In a deposition chamber, a showerhead electrode hangs below a water-cooled floor. Design the shell that carries this floor from the flange above, keeps air out of the vacuum, and surrounds the live electrode with earthed metal at less than 4 mm, so that no discharge burns at its side. Heights are from the showerhead's lower face, on one vertical axis. The electrode is 128 mm across, up to z = 23. The floor, 134.8 mm across, lies between z = 34 and 48. The flange has a 133 mm spigot from z = 178.7 to 183.2, inside a recess that a centring ring narrows to 146.7 mm. The shell passes a 146 mm bore between z = 157 and 175. Air above the floor pushes it down with 1.6 kN. Springs draw floor and flange together with up to 1.9 kN. Outside are vacuum and nitrogen plasma. Ten a year.

One tube can do both jobs: air vessel above the floor, earthed screen below it. I take 304L, which welds to flange and floor and can be electropolished for vacuum. It is 140 mm outside, 3 mm clear of the 146 mm bore, and 183.2 mm long, from the showerhead's face to the floor of the flange's recess.

The bore is 134 mm, and slips over the 133 mm spigot. From the lower end it is opened to 135 mm for 48 mm. The shoulder this leaves sets the floor's height for welding, and the same bore gives the electrode its 3.5 mm gap.

The air is inside, so it stretches the wall round its girth. Lengthwise the springs are the larger load: 1,900 / (π × 137.5 × 2.5) = 1.8 MPa at the thinner, 2.5 mm section. A lathe faces the tube and bores the seat; no other machining is needed.

CAD program (CadQuery, mm):

```python
"""Source can. Holds air above its floor, and is the earthed dark-space shield below it"""

import cadquery as cq

DECK_Z = 336
CHAMBER_H = 380
ISO_T = 12
ISO_RECESS = 4.5
WEB = 3.9
CHAMBER_Z = DECK_Z + WEB
LID_Z = CHAMBER_Z + CHAMBER_H + WEB
SOURCE_Z = LID_Z + ISO_T + WEB
PLATEN_Z = 510
GAP = 51
SHOWER_T = 3
ELECTRODE_T = 20
INSULATOR_T = 10
SOURCE_FLOOR_T = 14
CAN_D = 140
CAN_BORE = 134
CAN_SEAT = 135
FOIL_T = 0.5
SHOWER_Z = PLATEN_Z + GAP
INSULATOR_Z = SHOWER_Z + SHOWER_T + ELECTRODE_T
SOURCE_FLOOR_Z = INSULATOR_Z + INSULATOR_T + 2 * FOIL_T

SOURCE_FLOOR_TOP = SOURCE_FLOOR_Z + SOURCE_FLOOR_T

high = SOURCE_Z + ISO_RECESS - SHOWER_Z

result = (
    cq.Workplane("XY")
    .circle(CAN_D / 2)
    .circle(CAN_BORE / 2)
    .extrude(high)
    .faces("<Z")
    .workplane()
    .circle(CAN_SEAT / 2)
    .cutBlind(-(SOURCE_FLOOR_TOP - SHOWER_Z))
)
```
